Front cap for a 50 mm air cylinder, 4 to 7 bar, driving a vacuum valve. Datum: stem axis and barrel end face.

The barrel has an oval recess, 70 × 53 mm and 5.5 mm deep, round its bore and air duct. A 60 × 1.5 O-ring, laid oval, seals it. The piston stops 4.5 mm inside it with up to 1,374 N. A signal finger 5 mm wide, on a rod 30 mm to one side (−x), reaches 10 mm from the rod's centre towards the axis and runs with its screw 6 mm past the face. Four tie rods with M5 ends at (±30, ±26.3) pull 544 N each.

The 9.95 mm stem needs a 10 × 2 O-ring and a bush of 14.04 mm outside, 13.8 mm long. In front is a neck, 22 mm long with a 25 mm bore, held by M4 screws at (±37, ±11). The bellows inside it must breathe to the room.

Bonnet screws beyond the neck, 26 mm above and below the axis, are reached by a ball-end bit tilted 20°. Height limit 70 mm; 200 °C bake; 1,000 a year.

Rim, hub and stem seal all centre on the stem, so the cap is turned from 6061 bar, 87 mm across and 12 mm thick. The oval and flats are then milled. The flats bring it to 62 mm high, which lets the tilted bit pass to the bonnet screws.

- **Oval spigot:** 4.5 mm long, with an O-ring groove round its side. It centres the barrel, stops the piston and seals even if the tie rods slacken.
- **Stem seal:** a 13.4 mm bore squeezes the ring by (2 − 1.725)/2 = 14%. The bush closes the groove, so ring and bush both go in from the front.
- **Hub:** 24.95 mm across and 2 mm high, it centres the cap in the neck.
- **M4 counterbores:** these lie just outside the oval, so the screws pierce no pressure space.
- **Breather:** a 2 mm hole through the hub meets a 2.5 mm hole from the top. A leaking stem seal then cannot inflate the bellows.
- **Pocket:** 5.6 mm wide and 11 mm deep, for the finger and its screw.

CAD program (CadQuery, mm):

```python
"""Front cap."""

import cadquery as cq

PLAY = 0.3
STEM_D, RUN = 10, 0.05  # RUN comes off each shaft that slides
TUBE_D = 25
CAP_D, CAP_T, CAP_VENT = 87, 12, 2.5
HUB_L, BUSH_D, GLAND_D, GLAND, BREATHER_V = 2, 14, 13.4, (-2.5, 0.2), 9.5
NECK_SCREWS, NECK_BORE_H = [(u, v) for u in (37, -37) for v in (11, -11)], 5.5
BARREL_H = 62
LOBE_H = 46
OVAL = (70, 53)
OVAL_L = 4.5
OVAL_SEAL, OVAL_GROOVE_W, OVAL_GROOVE_DEPTH = 2.3, 2, 1.15
TIE_U = 30
CRADLE_R = 3.3
TIES = [(s * TIE_U, t * (LOBE_H / 2 + CRADLE_R)) for s in (1, -1) for t in (1, -1)]
TRIP_U = -30
TRIP_D = 5
FINGER_L = 10
POCKET_DEPTH = 11


def oval(plane, inset=0):
    return plane.slot2D(OVAL[0] - 2 * inset, OVAL[1] - 2 * inset)


def finger_pocket():
    width = TRIP_D + 2 * PLAY
    return (
        cq.Workplane("XY", origin=(TRIP_U + FINGER_L / 2, 0, -OVAL_L))
        .slot2D(FINGER_L + width, width)
        .extrude(POCKET_DEPTH)
    )


def cap_spigot():
    seal = cq.Workplane("XY", origin=(0, 0, -OVAL_SEAL))
    groove = oval(oval(seal), OVAL_GROOVE_DEPTH).extrude(OVAL_GROOVE_W / 2, both=True)
    return oval(cq.Workplane("XY"), RUN).extrude(-OVAL_L).cut(groove)


CAP_BORE = [(BUSH_D / 2, CAP_T + HUB_L), (BUSH_D / 2, GLAND[1]), (GLAND_D / 2, GLAND[1]), (GLAND_D / 2, GLAND[0]),
            (STEM_D / 2 + 0.1, GLAND[0])]

hub, way = (TUBE_D - RUN) / 2, CAP_BORE[-1][0]
bore = (
    cq.Workplane("XZ")
    .polyline([(0, CAP_T + HUB_L), *CAP_BORE, (way, -OVAL_L), (0, -OVAL_L)])
    .close()
    .revolve(360, (0, 0), (0, 1))
)

result = (
    cq.Workplane("XY")
    .circle(CAP_D / 2)
    .extrude(CAP_T)
    .intersect(cq.Workplane("XY").box(2 * CAP_D, BARREL_H, CAP_D))
    .union(cq.Workplane("XY").circle(hub).extrude(CAP_T + HUB_L))
    .union(cap_spigot())
    .cut(bore)
    .cut(finger_pocket())
    .copyWorkplane(cq.Workplane("XY", origin=(0, 0, CAP_T)))
    .pushPoints(TIES)
    .hole(5)
    .copyWorkplane(cq.Workplane(cq.Plane(origin=(0, 0, 0), xDir=(1, 0, 0), normal=(0, 0, -1))))
    .pushPoints(NECK_SCREWS)
    .cboreHole(4.5, 7.5, NECK_BORE_H)
    # the bellows breathes here
    .copyWorkplane(cq.Workplane(cq.Plane(origin=(0, BARREL_H / 2, CAP_T / 2), xDir=(1, 0, 0), normal=(0, 1, 0))))
    .pushPoints([(0, 0)])
    .cskHole(CAP_VENT, CAP_VENT + 1, 90, depth=BARREL_H / 2 - BREATHER_V + 0.5)
    .copyWorkplane(cq.Workplane("XY", origin=(0, 0, CAP_T + HUB_L)))
    .pushPoints([(0, BREATHER_V)])
    .hole(2, HUB_L + CAP_T / 2)
)
```
